This is the body of a 17.8 kN screw jack. It holds the gears on a machine frame. Sizes are in mm, from the sole and the vertical lift axis.

- Frame: M12 screws 41 each side, 97 in front and 64 behind; opening 80 on the axis.
- Dust tube below: four M6 on a 64 circle.
- Worm: axis 47 in front, 52 up. Bearings 52 × 15 start 40 each side of centre, then 0.5 shims, 52 × 2 circlips and 52 × 7 seals. Thrust up to 7.5 kN.
- Wheel: 70 across; 39.94 journal from 12.5 to 24.5 up; up to 4 kN sideways.
- Thrust bearing, 70 across: seat at 23.5, up to 51 kN down.
- Cap: joint at 100, 87.96 × 8 spigot, 80 skirt down to 77, six M8 on 106.
- A 46 washer strikes upward at 12, with 67 kN.
- Filler plug M10 × 1; grease-tight.
- Nameplate: three 2 mm rivets, on a pad in front that leans back 18°.
- 600 a year.

The shape is hollow, with a cross barrel and a foot, and 600 a year justifies a sand pattern but not a die. Ductile iron takes the 67 kN blow better than grey iron would. The casting parts in the vertical plane through the lift axis, with 1° of draft and a core for the chamber.

The chamber is 122 mm outside. Round the 88 mm register that leaves a 17 mm wall, so the M8 threads on 106 mm have 5 mm of iron inside them and 4 mm outside.

One 52 mm bore runs through the 132 mm barrel without a shoulder, so both worm seats are cut in one holding. Grooves of 55 mm take the circlips.

The thrust bearing's recess is 70.4 mm, which lets the washer centre itself on the balls. Below the 40 mm journal bore, a 49 mm recess, 12 mm deep, hides the stop washer and gives it an iron face to strike. The foot is 18.5 mm thick at the parting plane.

The model, in build123d:

```python
"""Housing."""

from math import cos, radians, sin, tan
from build123d import *

LEAD_IN_L = 1.5
LEAD_IN_ANGLE = 30
LEAD_IN = LEAD_IN_L * tan(radians(LEAD_IN_ANGLE))
M8 = 8
M8_DRILL = 6.8
TAP_LEAD = 3
M6 = 6
M6_DRILL = 5
CENTRES, WORM_Z = 47, 52
RADIAL_OD = 52
RADIAL_W = 15
THRUST_OD = 70
THRUST_W = 14
CLIP_T, CLIP_GROOVE_D, CLIP_GROOVE_W = 2, 55, 2.15  # circlip DIN 472
SHIM_T = 0.5  # DIN 988, chosen at assembly: the worm's for 0.02 to 0.08 of end play, the wheel's for its height and a light preload
PLUG_D = 10
PLUG_PITCH = 1
PLUG_L = 8
BEARING_X = 40
CLIP_X = BEARING_X + RADIAL_W + SHIM_T
SHOULDER_Z = 14
LOW_BORE = 40
DRAFT, ROOT_R = 1, 3
FOOT_W, FOOT_T, FOOT_FRONT, FOOT_R = 116, 18.5, 113, 7
BOLT_D, BOLT_X, BOLT_FRONT = 14.5, 41, 97  # for M12
FOOT_BACK, BOLT_BACK = 78, 64
CHAMBER_OD, TOP, BARREL_D, BARREL_L = 122, 100, 83, 132
PAD_W, PAD_OUT, PAD_LEAN, PAD_TOP = 43, 43.5, 18, 81
RIVET_D, RIVET_DEPTH, RIVETS = 2, 5, [(-17.5, -18), (17.5, -18), (-3, -7)]
FILLER_D, FILLER_L, FILLER_OUT, FILLER_ANGLE = 20, 10, 44.5, 53
CHAMBER_D, CHAMBER_Z, REGISTER_D, REGISTER_L = 84, 27, 88, 9
RECESS_D, RECESS_L = 49, 12
TUBE_SCREWS, TUBE_PCD, TUBE_TAP_L = 4, 64, 10  # M6 in the sole, for the flange of a protection tube
WASHER_ROOM_D = THRUST_OD + 0.4  # the seat washers centre themselves on the balls
SEAT_Z = WORM_Z - SHOULDER_Z - THRUST_W - SHIM_T
CAP_SCREWS, CAP_PCD, CAP_TAP_L = 6, 106, 14.5
UP, DOWN = (Align.CENTER, Align.CENTER, Align.MIN), (Align.CENTER, Align.CENTER, Align.MAX)
BARREL = Plane.YZ.shift_origin((0, -CENTRES, WORM_Z))
PAD = Plane(BARREL.origin, (1, 0, 0), (0, -cos(radians(PAD_LEAN)), sin(radians(PAD_LEAN)))).offset(PAD_OUT)
FILLER = Plane(BARREL.origin, (1, 0, 0), (0, -cos(radians(FILLER_ANGLE)), sin(radians(FILLER_ANGLE)))).offset(FILLER_OUT)
BOLTS = [(side * BOLT_X, y) for y in (-BOLT_FRONT, BOLT_BACK) for side in (-1, 1)]


def turned(outline):
    """Revolves an outline of (radius, z) about Z; a third number rounds that corner."""
    with BuildPart() as part:
        with BuildSketch(Plane.XZ) as section:
            Polygon(*[corner[:2] for corner in outline], align=None)
            for r, z, radius in (corner for corner in outline if len(corner) == 3):
                fillet(section.vertices().sort_by_distance((r, z))[0], radius)
        revolve(axis=Axis.Z)
    return part.part


def drilled(d, depth):
    """A blind hole down from z = 0, with the drill's point."""
    return turned([(0, 0), (d / 2, 0), (d / 2, -depth), (0, -depth - 0.3 * d)])


def tapped(d, drill, depth):
    """A blind tapped hole down from z = 0."""
    with BuildPart() as hole:
        Cylinder(d / 2, depth, align=DOWN)
        add(drilled(drill, depth + TAP_LEAD))
    return hole.part


def housing_body(stock=0):
    """The outside of the casting, with stock on the sole, the top and the barrel's ends."""
    def seams(part):
        return [e for e in part.edges(Select.NEW) if e.center().X > 0.1 and e.bounding_box().min.Z > FOOT_T - 2]

    with BuildPart() as foot:
        with Locations((0, -FOOT_FRONT, FOOT_T)):
            Box(FOOT_W / 2, FOOT_FRONT + FOOT_BACK, 2 * FOOT_T, align=(Align.MIN, Align.MIN, Align.MAX))
        draft(foot.faces().filter_by(Axis.X, reverse=True), Plane.YZ, DRAFT)
        fillet(foot.faces().sort_by(Axis.X)[-1].edges().filter_by(Axis.Z), FOOT_R)
        fillet([e for e in foot.faces().sort_by(Axis.Z)[-1].edges() if e.center().X > 1], 2)
    with BuildPart() as pad:
        with BuildSketch(Plane.YZ):
            low, high = (PAD.origin + PAD.y_dir * (z - PAD.origin.Z) / PAD.y_dir.Z for z in (0, PAD_TOP))
            Polygon((low.Y, 0), (-CENTRES, 0), (-CENTRES, PAD_TOP), (high.Y, PAD_TOP), align=None)
        extrude(amount=PAD_W / 2)
        draft(pad.faces().filter_by(Axis.X, reverse=True), Plane.YZ, DRAFT)
        fillet(pad.faces().sort_by(Axis.Z)[-1].edges().sort_by(Axis.Y)[0], 4)
        fillet([e for e in pad.faces().sort_by(Axis.X)[-1].edges() if e.center().Z > 1 and e.center().Y < -CENTRES - 1], 1.5)
    with BuildPart() as body:
        with Locations((0, 0, TOP + stock)):
            Cylinder(CHAMBER_OD / 2, TOP + FOOT_T, rotation=(0, 0, 180), align=DOWN)
        with Locations(BARREL):
            length = BARREL_L / 2 + stock
            Cone(BARREL_D / 2, BARREL_D / 2 - length * tan(radians(DRAFT)), length, align=UP)
        split(bisect_by=Plane.YZ)
        fillet(body.edges().filter_by(GeomType.BSPLINE), ROOT_R + 1)
        add(foot.part)
        fillet([e for e in seams(body) if not -CENTRES < e.center().Y < 0], ROOT_R)
        add(pad.part)
        fillet(seams(body), ROOT_R - 1)
        split(bisect_by=Plane.XY.offset(-stock))
        mirror(about=Plane.YZ)
        with Locations(FILLER):
            Cone(FILLER_D / 2 + 2, FILLER_D / 2, FILLER_L, align=DOWN)
    return body.part


register, journal = REGISTER_D / 2, LOW_BORE / 2
chamber = turned([(0, 0), (RECESS_D / 2, 0), (RECESS_D / 2, RECESS_L), (journal, RECESS_L), (journal, SEAT_Z - LEAD_IN_L),
                  (journal + LEAD_IN, SEAT_Z), (WASHER_ROOM_D / 2, SEAT_Z), (WASHER_ROOM_D / 2, CHAMBER_Z),
                  (CHAMBER_D / 2, CHAMBER_Z, ROOT_R), (CHAMBER_D / 2, TOP - REGISTER_L), (register, TOP - REGISTER_L),
                  (register, TOP - LEAD_IN_L), (register + LEAD_IN, TOP), (0, TOP)])
with BuildPart() as housing:
    add(housing_body())
    add(chamber, mode=Mode.SUBTRACT)
    with Locations(BARREL):
        Cylinder(RADIAL_OD / 2, BARREL_L, mode=Mode.SUBTRACT)
    with Locations(BARREL, BARREL.reverse()):
        with Locations((0, 0, CLIP_X + CLIP_T)):
            Cylinder(CLIP_GROOVE_D / 2, CLIP_GROOVE_W, align=DOWN, mode=Mode.SUBTRACT)
        with Locations((0, 0, BARREL_L / 2)):
            Cone(RADIAL_OD / 2, RADIAL_OD / 2 + LEAD_IN, LEAD_IN_L, align=DOWN, mode=Mode.SUBTRACT)
    with Locations(*BOLTS):
        Cylinder(BOLT_D / 2, FOOT_T + ROOT_R, align=UP, mode=Mode.SUBTRACT)
    with Locations((0, 0, TOP)), PolarLocations(CAP_PCD / 2, CAP_SCREWS):
        add(tapped(M8, M8_DRILL, CAP_TAP_L), mode=Mode.SUBTRACT)
    with PolarLocations(TUBE_PCD / 2, TUBE_SCREWS, 45):
        add(tapped(M6, M6_DRILL, TUBE_TAP_L), rotation=(180, 0, 0), mode=Mode.SUBTRACT)
    with Locations(FILLER):
        Cylinder(PLUG_D / 2, PLUG_L, align=DOWN, mode=Mode.SUBTRACT)
        Cylinder((PLUG_D - PLUG_PITCH) / 2, FILLER_OUT, align=DOWN, mode=Mode.SUBTRACT)
    with Locations(PAD), Locations(*RIVETS):
        add(drilled(RIVET_D, RIVET_DEPTH), mode=Mode.SUBTRACT)

result = housing.part
```
